- Guides a solder pot's carriage as it rolls 540 mm out of a soldering machine for cleaning. The second track, 320 mm beside it, is flat and guides nothing.
- Datum: the floor's upper face, and the front roller's resting place; distances run rearward.
- Two steel wheels run on it, resting at 0 and 500. Each is 60 mm over the rim, with a 90° groove 21 mm wide and 10.5 mm deep.
- The rims must run 10 mm above the floor, level with the flat track and with a fold-down flap that takes over at 750.
- Below is 1.5 mm floor sheet on a 50 mm square tube, which lies along the track's centreline.
- Load: about 430 kg rolls, its centre 370 mm behind the front wheels: 4.2 kN x 370 / 500 / 2 = 1.6 kN on the rear wheel.
- Warm, dry, with some dross.
- 120 a year.

The wheels bring a 90° groove, so the track needs a 90° ridge. Equal angle has that corner already, and only has to be sawn to length and turned corner up.

I use 25 x 25 x 4 mm. Standing on the ends of its legs it is (25 + 4) x 0.707 = 20.5 mm high. Less the groove's 10.5 mm, that puts the rims 10 mm above the floor, as asked. This counts on square toes, as drawn. Rolled angle has them rounded to a radius of about 1.75 mm, and left to itself would stand 1.75 x (1.414 - 1) = 0.7 mm lower. So the welding jig holds the corner 20.5 mm above the floor, and the welds fill the gap under the feet. A 20 x 20 x 4 angle would be 17 mm high: the carriage would lean, and its rear wheel would meet the flap 3.5 mm too low.

The feet stand 30 mm apart, so both lie over the 50 mm tube and the thin floor sheet does not have to bridge anything. They are welded down.

The track is 818 mm long. It starts 69 mm before the resting front wheel and ends 1 mm before the flap. It is powder-coated with the frame, but the running edge is masked, as the wheels would grind the coating off.

The part in build123d (millimetres):

```python
"""Vee track. An angle that stands on the ends of its legs in the machine.

Here it is drawn with one leg flat and the other upright; a turn of 135 degrees about y sets it corner up.
The origin is on the outer corner, halfway along: 340 mm behind the front wheel's resting place and 20.5 mm above the floor. y points rearward.
"""

from build123d import *

TRACK_LENGTH = 818


def polygon(points):
    """A sketch through (x, y) or (x, y, corner radius)."""
    corners = [p[:2] for p in points]
    if sum(a[0] * b[1] - a[1] * b[0] for a, b in zip(corners, corners[1:] + corners[:1])) < 0:
        corners.reverse()
    with BuildSketch() as outline:
        Polygon(*corners, align=None)
        for x, y, r in (p for p in points if len(p) == 3):
            fillet(outline.vertices().sort_by_distance((x, y, 0))[0], r)
    return outline.sketch


VEE = (25, 4)

leg, wall = VEE
with BuildPart() as track:
    section = polygon([(0, 0), (leg, 0), (leg, wall), (wall, wall), (wall, leg), (0, leg)])
    extrude(Plane.XZ * section, TRACK_LENGTH / 2, both=True)

result = track.part
```
